This is the base of a 1 kg indoor teaching robot, 4,000 a year; measure x left, y rearward and z up from the point of its top midway between the four motor shafts, with the floor at z -49.5. Four gear motors lie inside its sides, whose outer faces are at x ±46: shafts of 5.4 mm at y ±59, z -17, and, nearer the middle by 11.3, 20.5 and 30, a 4 mm peg, two M3 screws 17.5 apart in height, and a strap hook; each wheel puts up to 4.9 N on its shaft 20 mm outside. It also carries M2.5 spacers (x ±24.5, y 2.5 and 60.5), M4 posts (x ±33, y 17 and 77; x ±8, y -64.8) and M3 screws (x ±35, y -72.75 and -12.75; x 0, y 19.5 and 69.5), and passes flat plugs of up to 12 x 4.2 near x ±34, y 3 and x 3, y -20, and at x 34 also an angled plug with a round 6 mm body, 12 across its bend.

Everything bolts to one top and two sides, so I fold a channel from 1.5 mm 5052 sheet: 92 wide, 178.5 long and 33 deep. At 4,000 a year, laser and brake need no large tool. The load is small: 4.9 N at 20 mm bends a wall with 98 N mm.

The walls reach z -33 and so cover the motors' full height. Each motor gets a 7 mm hole for its shaft, 4.5 for its peg, two of 3.4 for its screws and a 7 x 3 slot for its hook. The sloping nose and apron are 88.2 wide and pass between the walls, 89 apart, with 0.4 to spare on each side. They and the rear lip are bent first, the walls last.

Six 4.2 mm holes take pressed-in M3 nuts, so that no loose nut has to be held there; they are drilled after bending. Three 16 x 8 slots leave 14 x 6 with round ends inside a grommet, just enough for the plugs: over a length of 12 the opening is still 4.5 high, and the angled plug's round body just fills its 6. The apron carries spare 3.4 mm holes 8 apart.

The part in build123d (millimetres):

```python
"""Chassis. Channel with a sloping nose, an apron and a rear lip. The deck's top is z = 0."""

from build123d import *

T = 1.5
BEND_R = 1.5  # the least that 5052 bears
BEND_OUT = BEND_R + T
RELIEF = 1.5
GRID = 8  # building-brick grid of the accessory holes
CLEAR = {1.6: 1.8, 2: 2.2, 2.5: 2.7, 3: 3.4, 4: 4.3}  # clearance holes by thread
CLINCH_HOLE = 4.2
WHEELBASE = 118
WHEEL_D = 65
AXLE_Z = WHEEL_D / 2
MOTOR_HOLE_X, MOTOR_HOLE_PITCH, MOTOR_PEG_X, MOTOR_HOOK_X = 20.5, 17.5, 11.3, 30
DECK_Z, CHASSIS_W, CHASSIS_H = 49.5, 92, 33
APRON_Y, REAR_Y, NOSE, NOSE_W, REAR_LIP = -92.5, 86, 13, 88.2, 8
APRON_HOLE_Z, APRON_HOLE_X, APRON_HOLE_D = 25.6, 4 * GRID, 3.4
POST_X = 33
POST_YS = (17, 77)
LEAD_SLOT_X, LEAD_SLOT_Y, LEAD_SLOT = 34, 3, (16, 8)
DECK_HOLE_Y, DECK_HOLE_D, DECK_SLOT = 52, 20, (12, 5)
SPARE_HOLE_Y, SPARE_HOLE_PITCH, SPARE_D, SPARE_SLOT_L = 40, 20, 3, 19  # for accessories
SENSOR_SLOT_AT = (3, -20)  # way for the line follower's lead
LEAD_SLOTS = [Location((s * LEAD_SLOT_X, LEAD_SLOT_Y, 0), (0, 0, 90)) for s in (1, -1)] + [Pos(*SENSOR_SLOT_AT)]
SHAFT_HOLE_D, PEG_HOLE_D, HOOK_SLOT = 7, 4.5, (7, 3)  # behind the wheels
HOUSING_FRONT = -76.5
HOUSING_REAR = -9
FOOT_X = 35
FOOT_W = 7.5
FOOT_YS = (HOUSING_FRONT + FOOT_W / 2, HOUSING_REAR - FOOT_W / 2)
PI_W = 56
PI_EDGE = 3.5
PI_HOLES = (58, 49)
PI_Y = -1
PI_HOLES_UV = [(PI_EDGE + i * PI_HOLES[0], PI_EDGE + j * PI_HOLES[1]) for i in (0, 1) for j in (0, 1)]
PI_HOLES_XY = [(PI_W / 2 - v, PI_Y + u) for u, v in PI_HOLES_UV]
LINE_Y = -89.5
LINE_HOLE_YS = (16.7, 16.7 + GRID)
HOLDER_Y = 44.5
HOLDER_HOLES = [(0, -25), (0, 25)]
DOWN = (Align.CENTER, Align.CENTER, Align.MAX)
SIDES = (1, -1)
CLINCH_HOLES = [(CLINCH_HOLE, (s * FOOT_X, y, 0), (0, 0, -1)) for s in SIDES for y in FOOT_YS] + [(CLINCH_HOLE, (-x, HOLDER_Y + y, 0), (0, 0, -1)) for x, y in HOLDER_HOLES]


def outline(points, radius=0):
    """A polygon; a third number on a point is that corner's own radius."""
    with BuildSketch() as shape:
        Polygon(*[p[:2] for p in points], align=None)
        for p in points:
            if r := p[2] if len(p) > 2 else radius:
                fillet(shape.vertices().sort_by_distance(p[:2])[0], r)
    face = shape.face()
    return face if face.normal_at().Z > 0 else -face


def fold(*points):
    """The section of a folded sheet. The points run clockwise along its outside."""
    skin = [Vector(p) for p in points]
    inward = [(b - a).normalized().cross(Vector(0, 0, 1)) for a, b in zip(skin, skin[1:])]
    inside = [p + (m + n) * (T / (1 + m.dot(n))) for p, m, n in zip(skin, inward[:1] + inward, inward + inward[-1:])]
    bends = [0] + [1] * (len(skin) - 2) + [0]
    return outline([(p.X, p.Y, radius * bend) for side, radius in ((skin, BEND_OUT), (inside[::-1], BEND_R)) for p, bend in zip(side, bends)])


def jig_holes(holes):
    """What a list of holes takes out of the sheet."""
    return [Solid.make_cylinder(d / 2, T, Plane(at, z_dir=way)) for d, at, way in holes]


half, foot, knee = CHASSIS_W / 2, -CHASSIS_H, APRON_Y + NOSE
walls_from, walls_to = knee + BEND_OUT, REAR_Y - BEND_OUT - RELIEF
axle = AXLE_Z - DECK_Z
with BuildPart() as chassis:
    with BuildSketch(Plane.XZ):
        add(fold((-half, foot), (-half, 0), (half, 0), (half, foot)))
    extrude(amount=100, both=True)
    with BuildSketch(Plane.YZ):  # the walls' outline
        add(outline([(APRON_Y + 0.5, foot, 2), (REAR_Y, foot, 5), (REAR_Y, -BEND_OUT - 0.5), (walls_to, -BEND_OUT - 0.5), (walls_to, 1), (walls_from, 1),
                     (walls_from, -BEND_OUT - 0.5), (knee - BEND_OUT, -BEND_OUT - 0.5), (APRON_Y + 0.5, -NOSE, 2)]))
    extrude(amount=half + 1, both=True, mode=Mode.INTERSECT)
    with BuildSketch(Plane.YZ):  # nose and apron
        add(fold((APRON_Y, foot), (APRON_Y, -NOSE), (knee, 0), (walls_from - RELIEF, 0)))
    extrude(amount=NOSE_W / 2, both=True)
    fillet(chassis.edges().filter_by(Axis.Y).group_by(Axis.Z)[0].filter_by(lambda e: e.length < 2), 3)
    with Locations((0, walls_from - RELIEF / 2, 0)):
        Box(CHASSIS_W - 2 * BEND_OUT - 1, RELIEF, T, align=DOWN)
    with BuildSketch(Plane.YZ):  # rear lip
        add(fold((walls_to, 0), (REAR_Y, 0), (REAR_Y, -REAR_LIP)))
    extrude(amount=half - BEND_OUT - RELIEF, both=True)
    with BuildSketch(Plane.XZ.offset(-APRON_Y)):  # accessory holes
        with Locations((0, APRON_HOLE_Z - DECK_Z)):
            with GridLocations(GRID, 0, 3, 1):
                Circle(APRON_HOLE_D / 2)
            with GridLocations(2 * APRON_HOLE_X, GRID, 2, 2):
                Circle(APRON_HOLE_D / 2)
    extrude(amount=-T, mode=Mode.SUBTRACT)
    with BuildSketch(Plane.YZ):  # seats of the four TT motors
        for end in SIDES:
            with Locations((end * WHEELBASE / 2, axle)):
                Circle(SHAFT_HOLE_D / 2)
                with Locations((-end * MOTOR_PEG_X, 0)):
                    Circle(PEG_HOLE_D / 2)
                with Locations((-end * MOTOR_HOLE_X, 0)), GridLocations(0, MOTOR_HOLE_PITCH, 1, 2):
                    Circle(CLEAR[3] / 2)
                with Locations((-end * MOTOR_HOOK_X, 0)):
                    SlotOverall(*HOOK_SLOT, rotation=90)
        with Locations((0, axle)):  # H-shaped opening for accessories
            Rectangle(2 * GRID, SPARE_D)
            with GridLocations(2 * GRID, 0, 2, 1):
                SlotOverall(SPARE_SLOT_L, SPARE_D, rotation=90)
    extrude(amount=half, both=True, mode=Mode.SUBTRACT)
    with BuildSketch():  # the deck
        with Locations(*[(s * POST_X, y) for s in SIDES for y in POST_YS], *[(s * GRID, LINE_Y + LINE_HOLE_YS[1]) for s in SIDES]):
            Circle(CLEAR[4] / 2)
        with Locations(*PI_HOLES_XY):
            Circle(CLEAR[2.5] / 2)
        with Locations((0, DECK_HOLE_Y)):
            Circle(DECK_HOLE_D / 2)
            with GridLocations(5 * GRID, 0, 2, 1):
                SlotOverall(*DECK_SLOT, rotation=90)
        with Locations((0, SPARE_HOLE_Y)), GridLocations(SPARE_HOLE_PITCH, 0, 2, 1):
            Circle(SPARE_D / 2)
        with Locations(*LEAD_SLOTS):
            SlotOverall(*LEAD_SLOT)
    extrude(amount=-T, mode=Mode.SUBTRACT)
    add(jig_holes(CLINCH_HOLES), mode=Mode.SUBTRACT)

result = chassis.part
```
